- Sets the preload of two large angular contact bearings in a robot joint: 75 kN, spread evenly round the ring. A tilting moment of 20,580 N m comes on top.
- Below it: a bearing inner ring with a 295 mm bore, chamfered 1 mm, and 319 mm across at its top face.
- Above it: the flat rim of an end plate of ductile iron EN-GJS-500-7, 313 mm across with a 0.5 mm chamfer.
- Through the middle: the plate's spigot, 295.04 mm.
- Nominal gap between ring and rim: 1 mm. The true gap differs from unit to unit and is measured at assembly.
- A repair workshop must be able to change it once the end plate is lifted.
- Greased, no sliding.
- 600 a year.

Thickness is the only size that matters here, and it differs in every unit. The shim is therefore a plain flat ring, cut from 1.2 mm hard spring steel strip and ground to the gap, nominally 1 mm, that is measured while 75 kN presses the bearings together. Ground to the free gap, it would give no preload.

The 295.6 mm bore drops over the spigot with about half a millimetre of play, so it comes off by hand once the bearing ring is off the spigot. The outside is 312 mm, which ends where the rim's chamfer begins, so the whole outer edge is backed.

Outside the bearing ring's chamfer this gives 7,200 mm² of contact. The preload presses on it with 75,000 / 7,200 = 10.4 MPa. The contact ring, 297 to 312 mm across, has a section modulus of 533,000 mm³, so the tilting moment adds at most 20,580,000 / 533,000 = 38.6 MPa at one side. The peak of 49 MPa is far below the 320 MPa or so at which the iron rim yields, and the strip is harder still, so the setting does not creep.

The model, in CadQuery:

```python
"""Preload shim."""

import cadquery as cq

SHIM_BORE, SHIM_OD, SHIM_T = 295.6, 312, 1

result = cq.Workplane("XY").circle(SHIM_OD / 2).circle(SHIM_BORE / 2).extrude(SHIM_T)
```
